Two band brakes hold our slope mower on the bank, and each needs a fixed end for its band. The band is 25 mm wide and 1.5 mm thick, with an 8.4 mm hole for an M8 × 12 bolt. It runs parallel to a 10 mm steel carrier plate, with its centre line 15.5 mm above the plate.

A spring pulls the band's other end with 2.5 kN. The band wraps 240° of the drum, with friction of 0.24 at most, so when the drum turns toward the spring the fixed end sees 2.5 × e^(0.24 × 4.19) = 6.8 kN along the band. Drive belts run 31 mm above the plate. Expect damp and brake dust, and 300 pieces a year.

The pull acts 15.5 mm above the carrier, so the anchor is a short upright plate with its width along the band. At its foot it is 32 mm wide and 12 mm thick. The 6.8 kN gives 6,800 × 15.5 / 2,048 = 51 MPa there, which leaves plenty for the weld in S355.

It narrows to 24 mm at the top, where little bending is left. Its height of 28 mm backs the band's full width and stays 3 mm below the belts.

The bolt threads straight into the plate. Through 1.5 mm of band, an M8 × 12 reaches 10.5 mm into the 12 mm thickness, so no nut is needed behind.

The blank is cut by laser and the hole drilled and tapped. The anchor is welded to the carrier, and the pair is zinc plated.

The model, in build123d:

```python
"""Band anchor. Height runs along y, from the ground: the carrier's top is at y = 590. The band lies on the face at z = 0."""

from build123d import *

CARRIER_TOP = 590
BAND_WIDE = 25
BAND_Z = 605.5
ANCHOR_T = 12
CUTS = Mode.SUBTRACT
MIDDLE = ((0, 0),)


def outline(*points):
    """A polygon; a third number rounds that corner."""
    with BuildSketch() as sketch:
        with BuildLine():
            Polyline(*[p[:2] for p in points], close=True)
        make_face()
        for p in points:
            if len(p) > 2:
                fillet(sketch.vertices().sort_by_distance((*p[:2], 0))[0], p[2])
    return sketch.sketch


def discs(d, at=MIDDLE):
    with BuildSketch() as sketch:
        with Locations(*at):
            Circle(d / 2)
    return sketch.sketch


def slab(sketch, z0, z1, on=Plane.XY, mode=Mode.ADD):
    extrude(on.offset(z0) * sketch, amount=abs(z1 - z0), dir=on.z_dir * (1 if z1 > z0 else -1), mode=mode)


def holes(d, z0, z1, at=MIDDLE, on=Plane.XY):
    slab(discs(d, at), z0, z1, on, CUTS)


with BuildPart() as part:
    slab(outline((-16, CARRIER_TOP), (16, CARRIER_TOP), (12, BAND_Z + BAND_WIDE / 2, 4), (-12, BAND_Z + BAND_WIDE / 2, 4)), -ANCHOR_T, 0)
    holes(8, -ANCHOR_T, 0, [(0, BAND_Z)])

result = part.part
```
